Close the front of the bay to the right of a combat robot's central head. The cover keeps dust and prying edges away from wires and a motor, must survive being pushed in, and should weigh little.

Coordinates: x rearward from the front axle, y right from the centre plane, z up from the floor. The head's side is at y 24. A 6 mm round strut crosses the bay at x 111, z 89. Below it, a 6 mm square bar crosses at x 118 with its underside at z 27, tapped M3 at y 32 and 60. The motor, 24 mm in diameter, lies at x 120, z 65, from y 57 to 85. The plate that carries it has its inner face at y 84.5 and reaches forward to x 68. Further out, the wheel pod's plate has its inner face at y 101.5. On the head's side, a screw head 5.7 mm across at x 75, z 83 stands out to y 26.15.

The cover hangs on these two members and comes off without special tools. There are no cutting weapons. One a year.

A cover that gets pushed in should spring back, so I use 0.6 mm ribbed polypropylene sheet, laser-cut flat and bent hot over forms. One piece wraps from the strut round the front to the underside of the bar.

The top rests on the strut and slopes 12.5 degrees down to the front. Three bends of 92, 31 and 44.5 degrees follow, with radii of 14, 40 and 15 mm. With the slope they make 180 degrees, so the last flat lies level under the bar. Two 3.2 mm holes there take its screws.

The main strip is 56 mm wide, from y 26 to 82, and so clears the head's side by 2 mm. A straight edge there would overlap the screw head by 0.15 mm at the front bend, so it has a nick 1 mm deep and 10 mm long round the screw. A flap bent down 20 degrees carries on outward over the motor's side of the bay.

The flap covers only the top, so the strip must close the front. At 41 mm it would end at y 67 and leave 17.5 mm open before the motor's plate at y 84.5, where dust and prying edges would reach the motor; at 56 mm the gap is 2.5 mm. That plate reaches further forward than the strip beside it, so the cover comes off forward before it can move sideways. The flap starts from the strip's corner and ends at y 92, clear of the pod's plate at y 101.5.

At the top, two 3.6 mm holes stand 6.9 mm apart, one on each side of the strut, so a releasable cable tie can hold the cover down. There is one more hole of that size near the outer edge.

The model, in CadQuery:

```python
"""Right front cover, drawn with its top panel level; in place the top slopes 12.5 degrees down to the front.

The origin is on the top panel's underside, over the strut's axis, at the edge next to the head (y 26 on the robot).
x runs to the rear along the panel, y to the right, and z out of the panel.
"""

import math
import cadquery as cq

M3_CLEAR = 3.2
ROD_D = 6
COVER_SCREW_Y = (32, 60)
COVER_T = 0.6
RIB_PITCH = 2
RIB_GROOVE = (0.8, 0.1)
TIE_T = 0.9
TIE_HOLE = 3.6
TIE_LEG = ROD_D / 2 + TIE_T / 2
COVER_Y, FRONT_COVER_W, FRONT_SLOPE, COVER_SPARE_HOLE = 26, 56, 12.5, (-12, -29)
FRONT_TIE_Y = 37
NICK_AT, NICK_L, NICK_DEPTH = (-37, -1.4), 10, 1  # (x, z) of the screw on the head's side that the edge must clear

FRONT_COVER = [(9, 0), (-33.5, 0), (-33.5, -FRONT_COVER_W), (-7, -33), (9, -33)]
FRONT_BENDS = [(92, 14, 6), (31, 40, 16.95), (57 - FRONT_SLOPE, 15, 21)]  # angle, radius, length of the strip after it
SIDE_ANGLE, SIDE_RADIUS = 20, 5


def ribbed(width, first, stretch=1):
    """The sheet's cross-section, with the fine grooves between its ribs; stretched where it crosses the ribs at a slant."""
    groove, depth = RIB_GROOVE
    points = [(0, 0), (0, COVER_T)]
    for k in range(math.ceil((width - first) / RIB_PITCH)):
        y = first + k * RIB_PITCH
        points += [(y - groove / 2, COVER_T), (y, COVER_T - depth), (y + groove / 2, COVER_T)]
    points += [(width, COVER_T), (width, 0)]
    return [(y * stretch, z) for y, z in points]


def make_left_front_cover():
    # top panel, cut from a flat ribbed sheet
    blank = (
        cq.Workplane(cq.Plane(origin=(20, 0, 0), xDir=(0, -1, 0), normal=(-1, 0, 0)))
        .polyline(ribbed(FRONT_COVER_W + 10, 0.75 * RIB_PITCH)).close()
        .extrude(70)
    )
    sheet = blank.intersect(cq.Workplane("XY").polyline(FRONT_COVER).close().extrude(1, both=True))
    sheet = sheet.cut(
        cq.Workplane("XY")
        .pushPoints([(-TIE_LEG, COVER_Y - FRONT_TIE_Y), (TIE_LEG, COVER_Y - FRONT_TIE_Y), COVER_SPARE_HOLE])
        .circle(TIE_HOLE / 2)
        .extrude(1, both=True)
    )

    # front: three bends, each followed by a flat strip; the grooves end with the first bend
    smooth = [(0, 0), (0, COVER_T), (FRONT_COVER_W, COVER_T), (FRONT_COVER_W, 0)]
    section = ribbed(FRONT_COVER_W, 0.75 * RIB_PITCH)
    at = cq.Location(cq.Plane(origin=(*FRONT_COVER[1], 0), xDir=(0, -1, 0), normal=(-1, 0, 0)))
    for angle, radius, length in FRONT_BENDS:
        bend = (
            cq.Workplane(cq.Plane(at))
            .polyline(section).close()
            .revolve(angle, (0, -radius, 0), (1, -radius, 0))
        )
        section = smooth
        at = at * cq.Location((0, -radius, 0), (1, 0, 0), angle) * cq.Location((0, radius, 0))
        flat = cq.Workplane(cq.Plane(at)).polyline(section).close().extrude(length)
        at = at * cq.Location((0, 0, length))
        sheet = sheet.union(bend).union(flat)

    # cover screws, in the last strip
    sheet = sheet.cut(
        cq.Workplane(cq.Plane(at * cq.Location((0, 0, 0), (1, 0, 0), -90)))
        .pushPoints([(y - COVER_Y, length - 16.1) for y in COVER_SCREW_Y])
        .circle(M3_CLEAR / 2)
        .extrude(1, both=True)
    )

    # side flange, along the slanted edge: a grooved bend and a smooth panel
    a, b = cq.Vector(*FRONT_COVER[2]), cq.Vector(*FRONT_COVER[3])
    edge, up = b - a, cq.Vector(0, 0, 1)
    bend = (
        cq.Workplane(cq.Plane(origin=a, xDir=edge, normal=edge.cross(up)))
        .polyline(ribbed(edge.y, 0.25 * RIB_PITCH, edge.Length / edge.y)).close()
        .revolve(SIDE_ANGLE, (0, -SIDE_RADIUS, 0), (1, -SIDE_RADIUS, 0))
    )
    drop = up * SIDE_RADIUS
    flange = (
        cq.Workplane(cq.Plane(origin=b, xDir=a - b, normal=up))
        .polyline([(0, 0), (edge.Length, 0), (45, 1), (27, 19)]).close()
        .extrude(COVER_T)
        .rotate(a - drop, b - drop, SIDE_ANGLE)
    )
    sheet = sheet.union(bend).union(flange)

    nick = (
        cq.Workplane("XZ", origin=(NICK_AT[0], 0, NICK_AT[1]))
        .circle(NICK_L / 2)
        .extrude(NICK_DEPTH, both=True)
    )
    return sheet.cut(nick)


cover = make_left_front_cover()

result = cover.mirror("XZ")
```
